Every pole of a 100 A breaker closes on a stationary contact, which sits on a copper bar. This is that contact's facing. Distances are from the point where the moving tip lands.

- Bar: a flat 16 mm wide runs from 4 mm behind that point to 5 mm in front of it. Behind it the bar curves away; in front it tapers into an arc runner.
- Moving tip: 5 mm wide and 8 mm long. It meets this part 1.5 mm above the bar, and can stand up to 0.8 mm off to either side.
- Contact force: 5.7 N at touch, 7.8 N when shut.
- Duty: 100 A continuously, 5,000 changeovers, and breaking a 25 kA short circuit. The tips must not weld in normal switching.
- 160,000 pieces a year.

With only 7.8 N behind it, the contact must resist welding by its material. Silver carries the current, and fine tin oxide in it makes a weld brittle and slows the erosion by the arc. Such a mixture is made from powder, so the tip is pressed and sintered.

It is a plain block, 7 x 8 x 1.5 mm, with 0.5 mm corners. The moving tip needs 5 + 2 x 0.8 = 6.6 mm of width, and 7 mm covers that. Facing the bar's whole 16 mm would take more than twice the silver for area that never touches. The 8 mm length matches the moving tip and just fits on the flat, between the curve and the taper.

Braze doesn't wet tin oxide well, so the back gets a thin layer of fine silver and is brazed to the bar.

CAD program (build123d, mm):

```python
"""Fixed tip."""

from build123d import *

TIP_L = 8
TIP_T = 1.5
FIXED_TIP_W = 7


def oblong(w, h, at=(0, 0), r=0):
    with BuildSketch() as sketch:
        with Locations(at):
            RectangleRounded(w, h, r) if r else Rectangle(w, h)
    return sketch.sketch


def pad(sketch, start, end, draft=0, mode=Mode.ADD, plane=Plane.XY):
    """Extrudes a sketch from one height over the plane to another; with draft it narrows on the way."""
    foot = Plane(plane.offset(start).origin, z_dir=plane.z_dir * (end - start))
    solids = extrude(plane.offset(start) * sketch, abs(end - start), dir=foot.z_dir, mode=Mode.PRIVATE).solids()
    if draft:
        solids = [solid.draft(solid.faces().sort_by(Axis(foot.origin, foot.z_dir))[1:-1], foot, draft) for solid in solids]
    add(solids, mode=mode)


width = FIXED_TIP_W

with BuildPart() as tip:
    pad(oblong(width, TIP_L, r=0.5), 0, TIP_T)

result = tip.part
```
